Between every two rollers of a crossed roller bearing sits one of these, 36 to a bearing and 108,000 a year, to stop the rollers rubbing on each other and tipping. The rollers are 6 mm in diameter, 36 on an 85 mm pitch circle, each with its axis square to its neighbour's, so 1.4 mm is left between their surfaces; the channel that they run in is 6 mm square. The spacer goes in through a 9 mm round hole, runs in lithium grease at up to about 50 rpm and carries only the push of one roller on the next.

At 108,000 a year and with hardly any load, this is a moulding. PA6 slides well on steel in grease.

The web is 1.2 mm thick, which fits the 1.4 mm between the rollers with a little over. Each face has a cradle of 3.2 mm radius, slightly wider than the roller's 3 mm. The two cradles run square to each other, as the rollers do. The body is 2.6 mm thick, so its edges reach 0.7 mm past the web on each side and keep the roller from tipping.

Seen along the channel it is a 5.6 mm square, 0.2 mm clear of each wall. Corners of 1 mm radius bring its diagonal to 7.1 mm, which passes the 9 mm hole. A 1.5 mm hole through the web lets grease across. The mould parts through the web, so both cradles draw straight out.

The model, in CadQuery:

```python
"""Roller spacer. Cradles two crossed rollers, one in each face."""

import cadquery as cq

BEVEL = 1
SPACER_SIDE, SPACER_T, SPACER_WEB, SPACER_R, GREASE_HOLE = 5.6, 2.6, 1.2, 3.2, 1.5  # pushed together, the whole train has 2.1 of slack

spacer = (
    cq.Workplane("XY")
    .box(SPACER_SIDE, SPACER_SIDE, SPACER_T)
    .edges("|Z")
    .fillet(BEVEL)
    .faces(">Z")
    .workplane()
    .hole(GREASE_HOLE)
)
for side, plane in ((1, "YZ"), (-1, "XZ")):
    roller = (
        cq.Workplane(plane)
        .center(0, side * (SPACER_WEB / 2 + SPACER_R))
        .circle(SPACER_R)
        .extrude(SPACER_SIDE, both=True)
    )
    spacer = spacer.cut(roller)

result = spacer
```
